Below the wrist of a lifting arm, a round plate carries the suction frame. It must hang 30 mm under the wrist's hub, clear of the hub's own M8 screw heads, which stick out 8 mm there.

The hub is aluminium, Ø145, tapped M10 at the corners of an 80 mm square about the axis. Its screw heads lie on a 36 mm radius, at 0°, 90°, 180° and 270°. The plate is also aluminium, with Ø11 holes on the same square. M10 x 100 screws come from below. Please design the spacer that goes round each of them.

Frame and panel weigh at most 42 kg, little beside the screws' clamping force of up to 30 kN each. We use 160 a year.

These spacers are loaded by their own screws, not by the frame. Thirty kilonewtons on the ring's chamfered end, 291 mm², gives 103 MPa, which mild steel S235 bears easily.

The ring is Ø24 outside and Ø11 inside, a clearance hole for M10. The outside matters mostly to the neighbours: it sets how hard the spacer presses into the aluminium hub and plate, and a thinner wall would raise that. At the square's corners, 57 mm from the axis, a Ø24 ring also stays clear of the M8 heads.

All four must be equally long, or the plate would hang crooked. So they are faced to 30 mm on the lathe, which cuts both ends square in the same job as the bore. Chamfers of 0.6 mm keep burrs off the seats. They are turned from plain bar and zinc plated.

The part in CadQuery (millimetres):

```python
"""Standoff."""

import cadquery as cq

CLEAR = {4: 4.5, 5: 5.5, 6: 6.6, 8: 9, 10: 11, 12: 13.5, 16: 17.5, 20: 22}
BREAK = 0.6  # lead-in chamfer on every turned edge
STANDOFF = (24, 30)

outside, width = STANDOFF

result = (
    cq.Workplane("XY")
    .circle(outside / 2)
    .circle(CLEAR[10] / 2)
    .extrude(width)
    .faces("|Z")
    .edges()
    .chamfer(BREAK)
)
```
